- Purpose: guide the tail of a boom's inner tube against the bottom and sides of the outer tube as it slides.
- Measured from the inner tube's outer face, the outer tube's wall is 10 mm away.
- A 25 mm hole goes through the inner tube's 12.5 mm wall at each place. A hydraulic cylinder lies inside, so nothing may stand out there.
- A steel shim, 49 mm outside, 25.5 mm bore and nominally 1.9 mm thick, lies between wall and pad to set a running play of 0.4 mm.
- Worst load is about 7 kN on one pad, when the slewing arm is braked at full reach. Travel is 600 mm at 50 mm/s, without grease.
- Once the tubes are together, the pad can't be reached.
- 24 a year.

The pad has to slide dry and stay put with no fastener that could score the outer tube. I turn it from oil-filled nylon rod, as a disc with a spigot.

The disc is 49 mm across, like its shim. Inside a 1 mm chamfer, its face has 1,735 mm2, so 7 kN presses with 4 MPa. The thickness follows from the gap: 10 - 1.9 - 0.4 = 7.7 mm.

The spigot, 24.8 mm in the 25 mm hole, takes the drag. At a friction of 0.2 that is 1.4 kN, or 2.9 MPa of shear. It is 13.4 mm long: it passes the shim, enters the wall by 11.5 mm and stops 1 mm short of the inside, clear of the cylinder.

The outer tube keeps the pad from falling out, so a dab of adhesive is enough during assembly. The chamfers let it ride over small steps.

The part in CadQuery (millimetres):

```python
"""Tail pad. The disc's back lies on z = 0, on the shim and so nominally 1.9 mm out from the inner tube's face; z points to the outer tube."""

import cadquery as cq

SHIM = 1.9  # nominal: each shim is picked or ground to suit the gap between the two tubes
OUTER_H = 180
INNER_H = 140
OUTER_WALL = 10
INNER_WALL = 12.5
WEAR_D = 49
WEAR_SPIGOT = 25
WEAR_PLAY = 0.4  # set, and set again as the pads wear, by the shim behind each
WEAR_T = (OUTER_H - INNER_H) / 2 - OUTER_WALL - WEAR_PLAY - SHIM

a, b, end = WEAR_SPIGOT / 2 - 0.1, WEAR_D / 2, 1 - SHIM - INNER_WALL
pad = (
    cq.Workplane("XZ")
    .polyline([(0, end), (a - 1, end), (a, end + 1), (a, 0), (b, 0), (b, WEAR_T - 1), (b - 1, WEAR_T), (0, WEAR_T)])
    .close()
    .revolve(360, (0, 0), (0, 1))
)

result = pad
```
